Background: the side wall of a busway section has an opening where its conductors spread to feed an outlet. This part closes it and takes earth-fault current into the housing. Datum: x from the opening's middle, y from the section's mid-plane, z from the conductors' axis; mm.

Requirements:
- Cover an opening 247 long in a wall whose outer face is at y = 16.15. The wall is flat to z = ±46.5; its flanges' inner faces are at z = ±48.6, and need propping.
- Clamp bolts, M6, pass at x = ±138, z = ±32.5, under plates 22 wide.
- A copper earth strap bears on the inside at y = 50.5. M10 bolts with 22 heads and 10.2 square necks hold it at x = 108.5, z = 28 and -22, under washers of 23 diameter.
- A copper ring of 26 diameter lies on the strap at x = 95.5, z = 3, and must stand out for a cable lug.
- Carry 12 kA for 1 s.
- Survive 750 °C.
- Yearly need: 2,000.

A hat section does the job with four parallel bends. I use 1.52 galvanised steel, laser cut and folded; it welds to the steel wall and is powder coated afterwards, with the contact faces masked.

The crown is 250 long, with its inside at y = 50.5, so the strap lies flat on it. At 96.6 high, it fits between the flanges with 0.3 at each side and props them. The feet are only 93 high, to clear the wall's bends. They reach 26 beyond the crown, which gives the 22 wide clamp plates a flat seat, and have 6.6 holes for the bolts.

Square holes of 12 clear the bolts' necks. A 28 hole lets the copper ring through, so the lug's current needn't cross steel.

Steel carries about 58 A/mm² for one second, so 12 kA needs 207 mm². Round the area that the two bolt heads press together there is 2 x π x 22 x 1.52 = 210 mm². That leaves little to spare, and the 28 hole comes within about 3 of each head's edge, so a short-circuit test has to confirm it.

The model, in CadQuery:

```python
"""Earth bulge. The far bulge, with holes for the two bonding bolts and the earth terminal; it is left bare of powder under link and washers."""

import cadquery as cq

SHEET = 1.52  # 16 gauge
BEND_R = 1.5
CHANNEL_T = 1.9  # 14 gauge
M6_CLEAR = 6.6
HEIGHT = 104
POLES = N, L1, L2, L3, PE = -2, -1, 0, 1, 2  # places in the stack, from near to far
LIVE_T = 4
BAR_T = {pole: LIVE_T / 2 if pole == PE else LIVE_T for pole in POLES}
MICA = 0.3  # tape of 0.15, half-lapped, as wound
SLEEVE = 0.65  # as shrunk onto the taped bar, from a tube of 45 x 0.5
INSULATION = MICA + SLEEVE
STACK_W = sum(t + 2 * INSULATION for t in BAR_T.values())  # its 25 layers scatter by 1.15 either way
LINER_T = 0.5
WEB_IN = STACK_W / 2 + LINER_T
WEB_OUT = WEB_IN + CHANNEL_T
WEB_FLAT = 93  # most that may lie against a web, between its bends
BULGE_LENGTH = 250
BULGE_Y = 52
BULGE_H = 96.6
BULGE_FOOT = 26
BULGE_NOTCH_Y = WEB_OUT + SHEET + BEND_R
TIE_Z = 32.5
BULGE_TIE = (BULGE_LENGTH + BULGE_FOOT) / 2
LINK_X, LINK_Z = -0.5, 20.5  # middle of its crank
TERMINAL_HOLE = (96, -17.5)
BOND_X, BOND_PITCH = 109, 50
BOND_HOLES = [(BOND_X, TERMINAL_HOLE[1] + side * BOND_PITCH / 2) for side in (-1, 1)]
BOND_SQUARE = 12
SQUARE_R = 0.5
TERMINAL_CLEAR = 28


def tie_places(stations):
    return [(x, z) for z in (-TIE_Z, TIE_Z) for x in stations]


def make_side_bulge():
    """A hat over the channel's opening; it stands between the flanges and props them where the web is cut away."""
    x_out, toe = BULGE_LENGTH / 2, BULGE_LENGTH / 2 + BULGE_FOOT
    x_in = x_out - SHEET
    foot_top, crown_in = WEB_OUT + SHEET, BULGE_Y - SHEET
    hat = (
        cq.Workplane("XY")
        .polyline([
            (-toe, WEB_OUT), (-x_in, WEB_OUT), (-x_in, crown_in),
            (x_in, crown_in), (x_in, WEB_OUT), (toe, WEB_OUT),
            (toe, foot_top), (x_out, foot_top), (x_out, BULGE_Y),
            (-x_out, BULGE_Y), (-x_out, foot_top), (-toe, foot_top),
        ])
        .close()
        .extrude(BULGE_H / 2, both=True)
    )
    # insides of the bends, then their outsides
    hat = (
        hat.edges("|Z")
        .filter(lambda e: abs(e.Center().x) < toe - 1 and WEB_OUT + 1 < e.Center().y < BULGE_Y - 1)
        .fillet(BEND_R)
    )
    hat = (
        hat.edges("|Z and (<Y or >Y)")
        .filter(lambda e: abs(e.Center().x) < toe - 1)
        .fillet(BEND_R + SHEET)
    )
    # the feet clear the channel's bends
    notches = (
        cq.Workplane("YZ")
        .pushPoints([(BULGE_NOTCH_Y / 2, side * (HEIGHT + WEB_FLAT) / 4) for side in (-1, 1)])
        .rect(BULGE_NOTCH_Y, (HEIGHT - WEB_FLAT) / 2)
        .extrude(toe, both=True)
    )
    ties = (
        cq.Workplane("XZ")
        .pushPoints(tie_places((-BULGE_TIE, BULGE_TIE)))
        .circle(M6_CLEAR / 2)
        .extrude(-BULGE_Y)
    )
    return hat.cut(notches).cut(ties)


link_plane = cq.Workplane("XZ", origin=(LINK_X, 0, LINK_Z))
bond_holes = (
    link_plane.pushPoints(BOND_HOLES)
    .rect(BOND_SQUARE, BOND_SQUARE)
    .extrude(-BULGE_Y)
    .edges("|Y")
    .fillet(SQUARE_R)
)
terminal_hole = link_plane.center(*TERMINAL_HOLE).circle(TERMINAL_CLEAR / 2).extrude(-BULGE_Y)

result = make_side_bulge().cut(bond_holes).cut(terminal_hole)
```
